A steel ring, 65 mm outside and 55.5 mm inside, is to be wound with enamelled copper wire 0.8 mm thick. Its ends are flat, with sharp strip edges that would cut the enamel. Design the piece that covers one end; both ends get the same one, so 100,000 a year.

Tape 0.25 mm thick is wound over ring and covers before the wire goes on, and binds them together. The piece mustn't stand out into the bore or beyond the outside, where the wire needs the room, and it may add at most 0.85 mm to the length. It sees the pull of the winding machine once, then about 65 °C for life. It also helps to insulate the wire from the steel.

The cover is a flat ring of the core's own size, 65 mm by 55.5 mm, so it takes nothing from the bore. It is 0.75 mm thick, within the 0.85 mm allowed.

What protects the wire is the shoulder. Both edges of the outer face are rounded to 0.6 mm, and with the tape over them the wire bends round about 0.85 mm, roughly its own thickness, where the bare strip would offer a sharp edge.

Flame-retardant polypropylene insulates and stands 65 °C under this light load. Injection moulding forms the round shoulders directly, which a ring cut from sheet wouldn't have. The mould parts at the flat face. As the ring is the same all round, one mould serves both ends. It needs no clips, since the tape holds it.

CAD program (FreeCAD, mm):

```python
"""Core cap. A flat ring with round shoulders, which keeps the wire off the core's edges."""

import FreeCAD as App
import Part
from FreeCAD import Vector

CORE_BORE = 55.5
CORE_D = 65
CAP_T, CAP_R = 0.75, 0.6

cap = Part.makeCylinder(CORE_D / 2, CAP_T)
cap = cap.cut(Part.makeCylinder(CORE_BORE / 2, CAP_T + 2, Vector(0, 0, -1)))
top_edges = [e for e in cap.Edges if e.CenterOfMass.z > CAP_T - 0.01]
cap = cap.makeFillet(CAP_R, top_edges)

result = cap
Part.show(result)
```
